We need the first rotor of a two-stage fan, 100,000 a year. It turns at 17,000 rpm, anticlockwise seen from the side where the air comes in, and a 12 W motor drives it. It should move 5.5 l/s of air at up to 60 °C; the second rotor behind it turns the other way.

Heights run from the housing's downstream face toward the incoming air. The motor's cup is 20.6 mm across and stands from 7.5 to 27 mm. On its top a nose, 7.6 mm across, carries on to 28 mm, with the shaft ending at 28.3. The housing's bore is 37.4 mm at height 0 and 38 mm at its mouth, 29.5 mm up. Fixed webs fill the space up to 4.4 mm.

The rotor has to sit true on the cup, and we must be able to correct its balance once it's on the motor. Flame class UL 94 V-0.

Five blades of 63 degrees cover 315 of 360, so none hides another along the axis. That lets a plain two-plate mould make the rotor, with a parting face that follows the blades. The material is PBT-GF30 V0, stiff and light; the blades' own pull at 17,000 rpm is about 0.5 MPa at the root.

The tips run at 36.8 mm across, 0.4 to 0.6 mm from the bore. Along the axis, blades measure up to 2.5 mm at the hub and 1.6 at the tip.

The hub is 23.2 mm across and reaches from 6.5 to 28.3 mm, 2.1 clear of the webs. Inside, 0.05 mm and a little draft leave room for epoxy round the cup. Five ribs overlap the cup by 0.04 mm and crush as it goes in, which centres the rotor; the cup's flat top sets it square. An 8 mm hole clears the nose.

Eight holes of 1.8 mm in the hub's face take balancing putty.

CAD program (CadQuery, mm):

```python
"""Inlet impeller."""

from math import cos, radians, sin, tan
import cadquery as cq

INLET_LEN = 29.5
CUP_D = 20.6
BOND = 0.05
HUB_D, HUB_START, HUB_SET_BACK, HUB_FACE, HUB_EDGE, HUB_DRAFT, NOSE_D = 23.2, 6.5, 1.2, 1.3, 1.5, 1, 8
SEAT_DRAFT, RIB_W, RIB_LEN, RIB_CRUSH = 0.8, 0.8, 2.8, 0.04  # crush ribs, one a blade, centre the hub on the cup, whose top sets it square
BALANCE_HOLES, BALANCE_D, BALANCE_R = 8, 1.8, 7.5
INLET_BLADES = 5
INLET_WRAP = 63
CAMBER = 0.3
TIP_R, BLADE_ROOT_T, BLADE_TIP_T, BLADE_MARGIN = 18.4, 2.6, 1.6, 1.1
BLADE_FORM = [0.6, 0.9, 1, 1, 0.9, 0.75, 0.6]  # share of the thickness, from leading to trailing edge


def cone(low_r, high_r, height):
    """A cone that stands at the hub's start."""
    return cq.Workplane(obj=cq.Solid.makeCone(low_r, high_r, height, cq.Vector(0, 0, HUB_START)))


def loft(sections):
    """A loft through sections (angle, points), each in the plane of the axis at its angle."""
    wires = []
    for angle, points in sections:
        c, s = cos(radians(angle)), sin(radians(angle))
        plane = cq.Plane(origin=(0, 0, 0), xDir=(c, s, 0), normal=(s, -c, 0))
        wires.append(cq.Workplane(plane).polyline(points).close().val())
    return cq.Workplane(obj=cq.Solid.makeLoft(wires))


def all_round(body):
    """The body, repeated about the axis, once a blade."""
    ring = body
    for k in range(1, INLET_BLADES):
        ring = ring.union(body.rotate((0, 0, 0), (0, 0, 1), k * 360 / INLET_BLADES))
    return ring


def blade_line():
    """Angle and height along a blade's middle, from its leading edge."""
    trail, lead = HUB_START + BLADE_MARGIN, INLET_LEN - HUB_SET_BACK - HUB_EDGE - BLADE_MARGIN
    steps = [k / (len(BLADE_FORM) - 1) for k in range(len(BLADE_FORM))]
    return [(-s * INLET_WRAP, lead + (trail - lead) * s * (1 - CAMBER + CAMBER * s)) for s in steps]


def under_blades():
    """The ring of air below the blades' middles."""
    line, inner, outer = blade_line(), CUP_D / 2 - 1.5, TIP_R + 8
    below, between = [
        loft([(angle, [(inner, -10), (outer, -10), (outer, z), (inner, z)]) for angle, z in run])
        for run in (line, [line[-1], (-360 / INLET_BLADES, line[0][1])])
    ]
    return all_round(below).union(all_round(between))


hub, seat, top = HUB_D / 2, CUP_D / 2 + BOND, INLET_LEN - HUB_SET_BACK
lean, ceiling = (top - HUB_START) * tan(radians(HUB_DRAFT)), top - HUB_FACE

sections = []
for (angle, z), form in zip(blade_line(), BLADE_FORM):
    root, tip, a, b = hub - 0.7, TIP_R + 0.3, form * BLADE_ROOT_T / 2, form * BLADE_TIP_T / 2
    sections.append((angle, [(root, z - a), (tip, z - b), (tip, z + b), (root, z + a)]))
blade = loft(sections).intersect(cq.Workplane("XY").circle(TIP_R).extrude(INLET_LEN))

# below the blades the hub is drafted the other way
skirt = cone(hub + 0.02, hub + 0.02 + lean, top - HUB_START).intersect(under_blades())
part = skirt.union(cone(hub, hub - lean, top - HUB_START).faces(">Z").edges().fillet(HUB_EDGE))

# seat of the motor's cup
back = seat + (ceiling - HUB_START) * tan(radians(SEAT_DRAFT))
part = part.cut(cone(back, seat, ceiling - HUB_START).faces(">Z").edges().fillet(0.5))

part = part.faces(">Z").workplane(origin=(0, 0, 0)).hole(NOSE_D)
part = (
    part.faces(">Z")
    .workplane(origin=(0, 0, 0))
    .polarArray(BALANCE_R, 0, 360, BALANCE_HOLES)
    .hole(BALANCE_D)
)

crest, foot = CUP_D / 2 - RIB_CRUSH, ceiling - RIB_LEN
rib = (
    cq.Workplane("XZ")
    .polyline([(back, foot - 1), (back, ceiling), (crest, ceiling), (crest, foot)])
    .close()
    .extrude(RIB_W / 2, both=True)
)

result = part.union(all_round(blade)).union(all_round(rib))
```
